- In a bicycle's rear hub this piece rides on a screw. At one end of its travel it drives the wheel; at the other it spreads two brake shoes.
- Datum: the hub's centre, z toward the sprocket. Sizes are for the driving position.
- Screw: three starts, right-hand, 18 mm lead, 21 mm over its crests, 17 mm at its root, grooves 3.15 mm wide.
- Shell: a 15 degree taper, 42 mm across at z = 12.5 mm, narrowing to 35.4 mm at 24.8 mm.
- Shoes: a 15 degree mouth, 34.8 mm across at z = 9 mm. They must be touched after 2.3 mm of travel.
- A drag spring of 23.8 mm bore must grip the piece, with its end at z = 7.8 mm.
- Torque 70 Nm, thrust up to about 17.6 kN, in grease with friction near 0.1.
- 50,000 a year.

Two tapers back to back do both jobs. The right one matches the shell and the left one the shoes, both at 15 degrees. They meet at a narrow land 38.6 mm across, which passes freely in the 42 mm bore. The left taper is placed to touch the shoes after 2.3 mm.

The driving grip is 17,600 x 0.1 x 18.5 mm / (sin 15 + 0.1 cos 15) = 92 Nm, against 70 Nm of torque. Since tan 15 is 0.27, well above the friction, the cone still lets go when the push ends.

The bore has three matching square grooves, with 0.2 mm of radial play and 0.3 mm along the axis. A spigot 24.6 mm across and 2.8 mm long stretches the spring's end coil by 0.8 mm, so the spring holds on.

It is turned from 16MnCr5 bar, thread included, then case hardened for wear. Both tapers are ground afterwards, since hardening moves them.

The model, in CadQuery:

```python
"""Clutch cone."""

from math import radians, tan
import cadquery as cq

BRAKE_R = 21
TAPER, CLUTCH_TAPER = 12, 15  # the fixed cone at the shoes' other end, and both tapers of this piece; all steeper than the angle of friction, so that brake and drive let go by themselves
TAPER_START = 12.5
SCREW_R = 10.5
SCREW_ROOT = 8.5
SCREW_PLAY = 0.2
LEAD = 18
STARTS = 3
GROOVE = 3.15
SCREW_FROM = -1
SHOE_TO = 9
SHOE_MOUTH = 17.6
SHOE_LIFT = 0.2
BACK_PEDAL, CLUTCH_SEAT, CLUTCH_END, CLUTCH_R = 80, 7.8, 24.5, 19.3
SPIGOT_LENGTH = 2.8
SPRING_D = 27
SPRING_WIRE = 1.6
SPRING_GRIP = 0.4

TAN, CLUTCH_TAN = tan(radians(TAPER)), tan(radians(CLUTCH_TAPER))
SHOE_TRAVEL, SHOE_REST = SHOE_LIFT / TAN, SHOE_MOUTH - SHOE_LIFT  # along the axle; the radius at which the tapers meet a shoe at rest
FREE_TRAVEL = LEAD * BACK_PEDAL / 360 - SHOE_TRAVEL - SHOE_LIFT / CLUTCH_TAN
SPIGOT_R = SPRING_D / 2 - SPRING_WIRE + SPRING_GRIP
CLUTCH_NOSE = CLUTCH_SEAT - SPIGOT_LENGTH


def taper_z(r):
    """Where the shell's drive taper has that radius."""
    return TAPER_START + (BRAKE_R - r) / CLUTCH_TAN


CLUTCH_BORE, CLUTCH_SPIGOT = SCREW_ROOT + SCREW_PLAY, [(SPIGOT_R - 0.6, CLUTCH_NOSE), (SPIGOT_R, CLUTCH_NOSE + 0.6), (SPIGOT_R, CLUTCH_SEAT)]
BRAKE_TAPER = [(SHOE_REST + (CLUTCH_SEAT - SHOE_TO - FREE_TRAVEL) * CLUTCH_TAN, CLUTCH_SEAT), (CLUTCH_R, SHOE_TO + FREE_TRAVEL + (CLUTCH_R - SHOE_REST) / CLUTCH_TAN)]
DRIVE_TAPER = [(CLUTCH_R, taper_z(CLUTCH_R)), (BRAKE_R - (CLUTCH_END - TAPER_START) * CLUTCH_TAN, CLUTCH_END)]
CLUTCH = [(CLUTCH_BORE, CLUTCH_NOSE), *CLUTCH_SPIGOT, *BRAKE_TAPER, *DRIVE_TAPER, (CLUTCH_BORE, CLUTCH_END)]
THREAD_START = SCREW_FROM - LEAD / STARTS


def steep_thread(inner, outer, turn):
    """The grooves of the three-start square thread, a copy for each lead and start."""
    middle = (inner + outer) / 2
    helix = cq.Wire.makeHelix(LEAD, LEAD, middle)
    groove = cq.Workplane("XZ").moveTo(middle, 0).rect(outer - inner, GROOVE).sweep(helix, isFrenet=True).val()
    return [
        groove.moved(cq.Location((0, 0, THREAD_START + LEAD * lead), (0, 0, 1), turn + 360 * k / STARTS))
        for k in range(STARTS)
        for lead in range(2)
    ]


piece = cq.Workplane("XZ").polyline(CLUTCH).close().revolve(360, (0, 0, 0), (0, 1, 0))
for groove in steep_thread(SCREW_ROOT - 0.3, SCREW_R + SCREW_PLAY, 180 / STARTS):
    piece = piece.cut(groove)

result = piece
```
